Could you take on the lower leg of our walking robot? It carries the knee servo at the top and touches the floor at the bottom.

The servo shaft is the datum, with x along the servo toward the foot. The case is 40 × 20 mm, centred at x = −10, and passes through the part's plane. Its ears rest on the part, with holes at x = −34.5 and 14.5, y = ±5, for M3 screws. A cable grommet stands 3 mm out of the case's end below the ears, so the servo should go in sideways, with its lead attached.

The foot should meet the floor about 120 mm from the shaft, at any lean of the leg. It may be pushed with 12 N in the part's plane. The servo stalls at 1.47 N·m.

Clubs like to fix small things near the foot. Floors are vinyl, wood and carpet. Left and right legs are needed, 4,800 pieces a year in all.

The 12 N push lies in the part's plane, so a flat plate on edge is stiff where it matters: 3 mm 5052-H32, laser-cut, with no front or back, so it suits both sides of the robot.

The servo sits in an open notch 40.8 mm wide. A closed window of that width would catch the grommet. The two prongs are at least 8.2 mm wide and carry the ear screws. At stall they see 1.47 N·m / 49 mm = 30 N each.

The foot's centre is at (117.5, 27.5), which is 121 mm from the shaft. Its tip has a 4.8 mm radius, so the contact rolls as the leg leans. Bare, it would be a metal edge 3 mm wide, which can slip on vinyl and wood and scratch them. So the tip is deburred and wears a short cap of non-marking rubber, 1.5 mm thick. This brings the radius to 6.3 mm and makes every leg 1.5 mm longer, so the robot stays level. An M2.5 × 12 screw and a lock nut hold the cap through the 3 mm hole at the foot's centre, and stay about 3 mm clear of the floor. The cap ends 6 mm behind that hole's centre, so the next hole, 10 mm away, stays free.

The shank tapers with the bending moment. Where it is 12 mm deep, 40 mm from the foot, 12 N gives 480 / 71 mm³ = 7 MPa. A three-cornered window lightens the wide part beside the servo and leaves about 9 mm of metal or more along the back. Of the three 3 mm holes near the tip, the last holds the cap and the other two take small additions.

CAD program (CadQuery, mm):

```python
"""Tibia."""

import math
import cadquery as cq

PLATE_T = 3
M3_CLEAR = 3.2
SERVO_OFFSET = 10  # shaft to the middle of the case
EAR_PITCH = 49
EAR_ACROSS = 10
FOOT, FOOT_R = (117.5, 27.5), 4.8  # the tibia's sizes are taken from the knee, x along its servo
TIBIA_BACK_R, TIBIA_BELLY_R = 190, 115
TIBIA_THROAT, TIBIA_THROAT_R = (55, -9), 35
TIBIA_CROWN_Y, TIBIA_CROWN_R = 12, 8
NOTCH_L, NOTCH_TOP, NOTCH_R, PRONG_Y = 40.8, 13, 2, -6
TIBIA_WINDOW = [((3.2, 21.3), 1.3, -35), ((17, 17.8), 1, -48), ((38, 31.2), 1.3, 135)]
TIBIA_HOLES, TIBIA_HOLE_D = [(-9.5, 19.3), (46.4, 33.5), (98, 32.5), (107.8, 30.3), FOOT], 3  # the one at the foot takes the M2.5 screw of its rubber cap
EAR_HOLES = [(sx * EAR_PITCH / 2 - SERVO_OFFSET, sy * EAR_ACROSS / 2) for sx in (-1, 1) for sy in (-1, 1)]


def blended(corners):
    """A wire whose outline runs anticlockwise round corners (centre, radius, link). Link is the radius of the
    tangent arc to the next corner, or None for a straight line. Hollow corners and links have negative radii."""
    up = cq.Vector(0, 0, 1)
    leaves, meets = [], []
    for (a, ra, link), (b, rb, _) in zip(corners, corners[1:] + corners[:1]):
        a, b = cq.Vector(a), cq.Vector(b)
        span, along = (b - a).Length, (b - a).normalized()
        left = up.cross(along)
        if link is None:
            lean = (ra - rb) / span
            out_a = out_b = along * lean - left * math.sqrt(1 - lean**2)
        else:
            run = ((link - ra) ** 2 - (link - rb) ** 2 + span**2) / (2 * span)
            centre = a + along * run + left * math.copysign(math.sqrt((link - ra) ** 2 - run**2), link)
            out_a, out_b = (a - centre) * (1 / (link - ra)), (b - centre) * (1 / (link - rb))
        leaves.append((a + out_a * ra, up.cross(out_a)))
        meets.append((b + out_b * rb, up.cross(out_b)))
    edges = []
    for k, (_, _, link) in enumerate(corners):
        edges.append(cq.Edge.makeTangentArc(*meets[k - 1], leaves[k][0]))
        edges.append(cq.Edge.makeTangentArc(*leaves[k], meets[k][0]) if link else cq.Edge.makeLine(leaves[k][0], meets[k][0]))
    return cq.Wire.assembleEdges(edges)


prong_r = (EAR_PITCH - NOTCH_L) / 2
head, knee = -SERVO_OFFSET - EAR_PITCH / 2, -SERVO_OFFSET + EAR_PITCH / 2
outline = [
    ((head, PRONG_Y), prong_r, None),
    ((head + prong_r + NOTCH_R, NOTCH_TOP - NOTCH_R), -NOTCH_R, None),  # the notch takes a standard servo
    ((knee - prong_r - NOTCH_R, NOTCH_TOP - NOTCH_R), -NOTCH_R, None),
    ((knee, PRONG_Y), prong_r, None),
    (TIBIA_THROAT, -TIBIA_THROAT_R, -TIBIA_BELLY_R),
    (FOOT, FOOT_R, TIBIA_BACK_R),
    ((head - prong_r + TIBIA_CROWN_R, TIBIA_CROWN_Y), TIBIA_CROWN_R, None),
]
window = cq.Workplane("XY").add(blended(TIBIA_WINDOW)).toPending().extrude(PLATE_T / 2, both=True)
tibia = (
    cq.Workplane("XY")
    .add(blended(outline))
    .toPending()
    .extrude(PLATE_T / 2, both=True)
    .cut(window)
    .faces(">Z")
    .workplane(origin=(0, 0, 0))
    .pushPoints(EAR_HOLES)
    .hole(M3_CLEAR)
    .pushPoints(TIBIA_HOLES)
    .hole(TIBIA_HOLE_D)
)

result = tibia
```
